A small lever that pushes glass sheets swings through 23.5 degrees on a fixed steel shoulder, 24.95 mm in diameter and 40.2 mm long between a mounting plate and the screw's 36 mm head. The lever is 24 mm thick with a 32 mm bore, and must run with its rear face 16 mm clear of the plate. Glass presses it toward the plate with 300 N at a place 134 mm below the shoulder's axis and 100 mm to its side, which is 167 mm from the axis; the place is dusty and rarely greased, and 60 bearings a year are needed.

The load runs along the axis and off to one side, so it tilts the lever with 300 N x 167 mm = 50 N m. A plain sleeve would take that on its edges, only 24 mm apart. This bearing has a thick flange, 44 mm across and 15.8 mm long, that fills the gap to the plate. It sets the lever's distance and takes the thrust. Against the tilt its face does little: at the rim, 22 mm from the axis, 300 N balance 6.6 N m. The other 44 N m fall on the ends of the bore.

The 25 mm bore runs through body and flange, 39.8 mm in all, which is longer than the lever alone could offer. Over that length the tilt presses its ends with 6 x 44 000 / (25 x 39.8²) = 6.7 N/mm², which is low for bronze; a 24 mm sleeve with the whole 50 N m would see 21. Before pressing, it leaves 0.05 mm on the shoulder's diameter; along the shoulder there is 0.4 mm.

The body is 32.05 mm in diameter and is pressed into the lever, led in by a small taper at its end.

Phosphor bronze stands slow swinging with little grease. The piece is turned from 46 mm bar in one chucking, which keeps flange and bore square.

The model, in CadQuery:

```python
"""Crank bush."""

import cadquery as cq

BRIDGE_Y = 670
BRIDGE_W = 260
NEAR_Y = BRIDGE_Y - BRIDGE_W / 2
PUSHER_PLATE = (740, 20, 140)
PUSHER_FACE, PUSHER_Y = NEAR_Y - PUSHER_PLATE[1], 492
CRANK_T = 24
CRANK_BORE = 32
SHOULDER_D = 25

CRANK_GAP = PUSHER_FACE - PUSHER_Y - CRANK_T / 2
bore = SHOULDER_D
outside = CRANK_BORE + 0.05
length = CRANK_T
flange = (44, CRANK_GAP - 0.2)

inner, outer, rim, top = bore / 2, outside / 2, flange[0] / 2, flange[1]
bush = (
    cq.Workplane("XZ")
    .polyline([
        (inner, -length),
        (outer - 0.5, -length),
        (outer, 1 - length),
        (outer, 0),
        (rim, 0),
        (rim, top),
        (inner, top),
    ])
    .close()
    .revolve(360, (0, 0, 0), (0, 1, 0))
)

result = bush
```
